The first segment of a prosthetic finger needs a load-bearing core that carries the middle joint, under a separate cover.

- Datum: knuckle axis; x toward the tip, z toward the palm side.
- It fixes to the knuckle's tang: 7 mm wide, z −4.7 to 6, ending near x = 21, with holes for 2.5 mm pins at (11.2, 3) and (18, 3), ground 0.015 mm over size and pressed in. The knuckle's body ends at x = 8.3.
- The middle joint turns on a 2 mm pin at (52, 0), pressed into one wall in the same way; the moving piece is 8 mm wide and folds 103.5° toward the palm.
- A link with a 6.8 mm spring runs through the middle, the spring down to z = −4.6. Nearer the knuckle the bare link dips to −5, at x = 8.4, as the finger folds.
- The cover leaves 10.9 mm of width, and z from −5.9 to 5.1 (6.1 beside the tang, sloping down to 5.1 from x = 21 to 28).
- Worst load, at the middle joint's axis: 520 N toward the knuckle with 114 N toward −z.
- Sweat; low mass matters. 600 a year.

The spring needs the middle of the section, so the frame is a channel: two side walls on a 1 mm web, 10.6 mm wide. It is milled from 7075-T6 for strength at low mass, and hard-anodised against sweat.

Beside the tang the channel is 7.1 mm wide and the walls 1.75 mm thick. The load makes 5.8 N m about the two pins, 6.8 mm apart. With the direct force that is about 950 N on the worse pin, or 110 MPa on its two walls. Further out the channel widens to 8.2 mm for the spring and the joint, and the walls thin to 1.2 mm. The 2 mm joint pin presses on them with about the same 110 MPa.

The web starts at x = 13.5, clear of the link where it dips. It stops at x = 46, and the walls drop on the palm side, to let the tip fold. Three 5 mm holes through the walls save mass near mid-height, where bending stress is low. All cross holes are drilled from one side in one set-up, so both walls line up. The pin holes are also reamed to H7 there, and plugged during anodising: a hard coat 0.04 mm thick would close them by as much and spoil the press fit.

The part in CadQuery (millimetres):

```python
"""Finger frame."""

import math
import cadquery as cq


def polar(radius, angle, about=(0, 0)):
    return about[0] + radius * math.cos(math.radians(angle)), about[1] + radius * math.sin(math.radians(angle))


FIRST_LENGTH = 52
MIDDLE_PIN_D = 2
ROOT_END = 8.3
TANG_W = 7
TANG_END = 21
TANG_TOP = 6
TANG_PINS, FRAME_PIN_D, TANG_SLOT, TANG_RAMP = [(11.2, 3), (18, 3)], 2.5, TANG_W + 0.1, 7
FRAME_W, CHANNEL_W, FRAME_TOP, FRAME_BOTTOM, FRAME_HUB_R = 10.6, 8.2, 5, -5.8, 3.8
FRAME_HOLES, FRAME_HOLE_D = [(25, -0.4), (31.5, -0.4), (38, -0.4)], 5  # save weight
WEB_T, WEB_FROM, WEB_TO = 1, 13.5, 46
WINDOW_FROM = 33
SCOOP = (44.6, 3.3)  # room for the folded tip


def cross_holes(spots, d):
    return cq.Workplane("XZ").pushPoints(spots).circle(d / 2).extrude(20, both=True)


def slot(start, end, width, bottom):
    """A box along x, centred on y, standing 20 high on the given bottom."""
    return cq.Workplane("XY", origin=(start, 0, bottom)).box(end - start, width, 20, centered=(False, True, False))


corners = [
    (ROOT_END + 0.1, FRAME_BOTTOM + 1),
    (ROOT_END + 1.1, FRAME_BOTTOM),
    (WEB_TO, FRAME_BOTTOM),
    polar(FRAME_HUB_R, -72, (FIRST_LENGTH, 0)),
    polar(FRAME_HUB_R, 96, (FIRST_LENGTH, 0)),
    (SCOOP[0], SCOOP[1] - 0.2),
    (WINDOW_FROM + 3, FRAME_TOP),
    (TANG_END + TANG_RAMP, FRAME_TOP),
    (TANG_END, TANG_TOP),
    (ROOT_END + 0.1, TANG_TOP),
]
side = (
    cq.Sketch()
    .polygon(corners + corners[:1])
    .vertices(cq.selectors.NearestToPointSelector((*SCOOP, 0)))
    .fillet(6)
    .reset()
    .push([(FIRST_LENGTH, 0)])
    .circle(FRAME_HUB_R)
    .reset()
    .clean()
)

floor = FRAME_BOTTOM + WEB_T
# the walls stay thick beside the tang
channel = slot(TANG_END, TANG_END + FIRST_LENGTH, CHANNEL_W, floor).edges("|Z").fillet(3.2)

result = (
    cq.Workplane("XZ")
    .placeSketch(side)
    .extrude(FRAME_W / 2, both=True)
    .cut(slot(0, 60, TANG_SLOT, floor))
    .cut(channel)
    .cut(slot(0, WEB_FROM, TANG_SLOT, -10))
    .cut(slot(WEB_TO, 60, CHANNEL_W, -10))
    .cut(cross_holes(TANG_PINS, FRAME_PIN_D))
    .cut(cross_holes(FRAME_HOLES, FRAME_HOLE_D))
    .cut(cross_holes([(FIRST_LENGTH, 0)], MIDDLE_PIN_D))
)
```
